- This shaft carries drive from the right side of a gantry to the left, so that both ends move together.
- Datum: its mid-length, mm each way.
- Two ball bearings, bore 10, at 378 to 383 on both sides. The shaft is pushed in through both from one end.
- Pulley hubs, bore 10, with M3 set screws: right 393 to 400 and 400 to 407; left 400 to 407. The outer pulleys run out to 416.
- Cover walls: 425.5 right, 419.5 left.
- Torque to the left pulley: up to 0.63 N m. The twist may let a 9 mm radius lag by 0.1 mm at most.
- 160 rpm, indoors, partly in view. 500 a year.

Since the shaft slides through both bearings, it can have no shoulders: one diameter from end to end. It is sawn from bright 303 bar, which needs no coating where it shows, and ground centreless to 9.99 mm so that it slides into the 10 mm bores.

Twist is the check that counts. Over the 800 mm between the driving and the far hub, 0.63 N m turns it 630 × 800 ÷ (77,000 × 982) = 0.0067 rad, which is 0.06 mm at 9 mm radius. Shear stress is only about 3 N/mm².

The length is 834 mm. That carries the outer pulleys fully and stays 2.5 mm inside the nearer cover. A flat about 0.5 mm deep runs from 393 to 409 mm at each end, under all the hubs. One set screw of each pulley bears on it, so the pulley can't slip round. Both flats face the same way. The ends have 0.3 mm chamfers to enter the bearings.

The model, in build123d:

```python
"""Cross shaft."""

from build123d import *

RIGHT, LEFT = 1, -1
SIDES = (RIGHT, LEFT)
LEAD_IN = 0.3  # chamfer at seats, dowel holes and shaft ends
G6 = {8: 0.01, 10: 0.01, 15: 0.012, 50: 0.017}  # what a journal is smaller than the bearing that slides on to it
FLAT = 0.5  # depth of the flats that set screws bear on
HALF_SPAN = 377
UPRIGHT_T = 6
SHAFT_D = 10
SHAFT_END = 40
RING = 1  # distance ring between a bearing and what turns with it


def both(size):
    return (-size / 2, size / 2)


def middle(span):
    return (span[0] + span[1]) / 2


def extent(span):
    return span[1] - span[0]


def journal(bore):
    return bore - G6[bore]


def slab(x, y, z, mode=Mode.ADD):
    """A box between three spans, in the open part."""
    with Locations((middle(x), middle(y), middle(z))):
        Box(abs(extent(x)), abs(extent(y)), abs(extent(z)), mode=mode)


def outline(corners, plane=Plane.XY):
    """A sketch through corners (u, v) or (u, v, radius)."""
    area = sum(a[0] * b[1] - b[0] * a[1] for a, b in zip(corners, [*corners[1:], corners[0]]))
    with BuildSketch(plane) as sketch:
        Polygon(*[c[:2] for c in (corners if area > 0 else corners[::-1])], align=None)
        for u, v, radius in (c for c in corners if len(c) > 2 and c[2]):
            fillet(sketch.vertices().sort_by_distance((u, v, 0))[0], radius)
    return sketch.sketch


def half_section(outside, inside=()):
    """Half the section of a turned piece: both contours as (radius, z), from its lower end up."""
    inside = inside or [(0, outside[0][1]), (0, outside[-1][1])]
    return outline([*outside, *inside[::-1]], Plane.XZ)


SHAFT_FLATS = (UPRIGHT_T + RING + 9, SHAFT_END - 8)  # under the pulleys' hubs

half, r = HALF_SPAN + SHAFT_END, journal(SHAFT_D) / 2
with BuildPart() as shaft:
    revolve(half_section([(r - LEAD_IN, -half), (r, LEAD_IN - half), (r, half - LEAD_IN), (r - LEAD_IN, half)]), Axis.Z)
    for side in SIDES:
        slab((SHAFT_D / 2 - FLAT, r), both(SHAFT_D), [side * (HALF_SPAN + x) for x in SHAFT_FLATS], Mode.SUBTRACT)

result = shaft.part
```
